- Joins the front and rear corner posts of a printer's frame, at the bottom and top of both sides. One design for all four places.
- The posts are 30 x 30 mm tubes with 727 mm between them; outer faces are flush.
- Positions are measured from the rail's middle, on the middle line of a face.
- Upper rails: the removable roof takes M4 screws in the top face at 0 and ±300.
- Right rails: a removable side panel takes M4 screws in the outer face at 0 and ±300. A fixed skin covers the left rails.
- Upper left rail: a filament tube holder takes M4 screws in the inner face, 25 and 50 mm in front of the middle.
- Lower rails: 30 mm cross tubes meet the inner face 318.5 mm in front of the middle and 328.5 mm behind it. The rear one stands on the printer's feet.
- Load: a rear post presses down with 400 kg x 9.81 / 4 = 980 N, 50 mm behind that cross tube's middle.
- 240 a year, in a dry workshop.

I use 30 x 30 x 2 mm S235 tube, the size of the posts it meets, sawn square to 727 mm, drilled, welded and powder coated.

The hardest case is at the bottom rear, where the post stands 50 mm behind the cross tube that rests on the feet. The bending moment is 980 x 50 = 49,000 N mm. Even where a top and a side hole weaken the tube to about 1,600 mm³, that gives 31 N/mm², so a 2 mm wall is ample.

Roof and side panel come off, and nobody can hold a nut inside a closed tube. The holes are therefore 6 mm and countersunk, for flush M4 rivet nuts: three in the top face, three in the outer face and two in the inner one for the tube holder.

All four rails get all eight holes. The left ones are the right ones turned half round, which keeps the three-hole face outward. Holes without a screw stay empty, in exchange for a single part to saw and store.

The model, in CadQuery:

```python
"""Side rail, drawn as a right one from its middle: x points outward, y to the rear and z up.

Turned half round for the left side, its two inner holes lie in front of the middle.
"""

import cadquery as cq

D = 840
BEVEL_Y = 50
T = 1.5
TUBE = 30
TUBE_WALL = 2
TUBE_R = 3
FRAME_Y = BEVEL_Y + T
FRONT, REAR = FRAME_Y + TUBE / 2, D - T - TUBE / 2
YM = (FRONT + REAR) / 2
SIDE = REAR - FRONT - TUBE
SIDE_HOLES = (-300, 0, 300)
TUBE_ARM_HOLES = (395, 420)
LEAD_IN = 0.5
RIVET_HOLE = {4: 6, 5: 7}


def tube(length, size=TUBE, wall=TUBE_WALL, r=TUBE_R):
    inner_size = size - 2 * wall
    outer = cq.Workplane("XZ").rect(size, size).extrude(length / 2, both=True).edges("|Y").fillet(r)
    inner = cq.Workplane("XZ").rect(inner_size, inner_size).extrude(length / 2, both=True).edges("|Y").fillet(r - wall)
    return outer.cut(inner)


def rivet_holes(body, plane, d, places):
    """Countersunk holes for flush rivet nuts, in one wall of a frame tube."""
    hole = RIVET_HOLE[d]
    return (
        body.copyWorkplane(cq.Workplane(plane).workplane(offset=TUBE / 2))
        .pushPoints(places)
        .cskHole(hole, hole + 2 * LEAD_IN, 90, depth=TUBE / 2)
    )


def make_side_rail():
    rail = tube(SIDE)
    rail = rivet_holes(rail, "YZ", 4, [(y, 0) for y in SIDE_HOLES])
    rail = rivet_holes(rail, "XY", 4, [(0, y) for y in SIDE_HOLES])
    rail = rivet_holes(rail, "ZY", 4, [(0, YM - y) for y in TUBE_ARM_HOLES])
    return rail


result = make_side_rail()
```
